The front end of a weatherproof camera housing; it carries the window. Depths are from the front end of the case, heights from its underside.
- The case is a drawn box tube, 80 wide and 100 high, with 3 mm walls and corners of 6. Its inside varies a little.
- The lens is 46 mm across, centred at height 52, and reaches 3 mm out of the case. It must not touch the window.
- The window is a flat pane 56 wide, 58 high and 2 thick.
- One M3 × 10 screw a side enters at height 54, 5 mm behind the case's end, through a 1.5 mm hood and the case wall.
- Rain from ahead. 20 a year.

The lens stands proud of the case, so the bezel has to be deep. It is 14 mm thick in front, milled from 6061 and hollow from behind. The pane is glued behind a 3 mm lip, which covers its edge and the glue. Its inner face is then 9 mm ahead of the case, 6 mm clear of the lens.

The opening is 48 × 50 mm. The pane laps it by 4 mm at the sides, 5 below and 3 above, which is the width for the glue.

A plug 9 mm deep enters the case with 0.3 mm of play all round, because a drawn tube isn't exact; sealant fills it. The plug's side walls are 8.2 mm thick, enough for blind M3 threads that hold bezel and hood together: the screws enter them by 5.2 mm. The tap drill goes 6.95 mm deep at its full width, and its point 0.75 further, which leaves 0.5 mm of wall. Walls of 7.7 would leave the point nothing, and a hole 1 mm deeper would come through them into the housing by 0.25 even without its point, so that rain could follow the threads. The hollow between the walls is 57 mm wide, and the pane passes with 0.5 a side. Thread lock keeps the screws from shaking loose; it needn't seal them.

The model, in CadQuery:

```python
"""Camera bezel: x ahead from the middle of the case, whose front end is at x = 73; z up from the case's underside."""

import cadquery as cq

AHEAD = (1, 0, 0)
PITCH = {2: 0.4, 2.5: 0.45, 3: 0.5, 4: 0.7, 5: 0.8, 6: 1, 8: 1.25, 10: 1.5, 12: 1.75}  # ISO 261 coarse threads

CAMERA_HALF, CAMERA_W, CAMERA_H, CAMERA_WALL, CAMERA_R, LENS_Z, BEZEL_T = 73, 80, 100, 3, 6, 52, 14
CAMERA_PLAY = 0.3  # of its ends in the drawn tube, filled with sealant
HOOD_SCREWS = [
    cq.Plane(origin=(CAMERA_HALF - 5, side * CAMERA_W / 2, 54), xDir=AHEAD, normal=(0, side, 0)) for side in (-1, 1)
]


def prism(y0, y1, z0, z1, r, x0, x1):
    """A block from x0 to x1 whose edges along x are rounded."""
    return (
        cq.Workplane("XY", origin=(x0, y0, z0))
        .box(x1 - x0, y1 - y0, z1 - z0, centered=False)
        .edges("|X")
        .fillet(r)
    )


def drill(body, places, d, depth):
    inset = CAMERA_WALL + CAMERA_PLAY
    for place in places:
        body = body.cut(cq.Workplane(place).workplane(offset=-inset).circle(d / 2).extrude(-depth))
    return body


def tap(body, places, m, engaged):
    """A thread for a screw that enters at most so far: the tap runs on by 1.5 pitches, and its drill by 2 more."""
    body = drill(body, places, m, engaged + 1.5 * PITCH[m])
    return drill(body, places, round((m - PITCH[m]) * 20) / 20, engaged + 3.5 * PITCH[m])


def camera_section(x0, x1, inset=0):
    return prism(inset - CAMERA_W / 2, CAMERA_W / 2 - inset, inset, CAMERA_H - inset, CAMERA_R - inset, x0, x1)


def camera_end(thickness):
    """A plug in the case's end, hollow from inside."""
    back = CAMERA_HALF - 9
    body = camera_section(CAMERA_HALF, CAMERA_HALF + thickness)
    body = body.union(camera_section(back, CAMERA_HALF, CAMERA_WALL + CAMERA_PLAY))
    # passes the pane, and leaves the threads blind in the bezel
    body = body.cut(prism(-28.5, 28.5, 7, CAMERA_H - 7, 6.5, back, CAMERA_HALF + thickness - 3))
    return tap(body, HOOD_SCREWS, 3, 5.2)


def make_camera_bezel():
    window = prism(-24, 24, LENS_Z - 24, LENS_Z + 26, 4, CAMERA_HALF, CAMERA_HALF + BEZEL_T)
    return camera_end(BEZEL_T).cut(window)


result = make_camera_bezel()
```
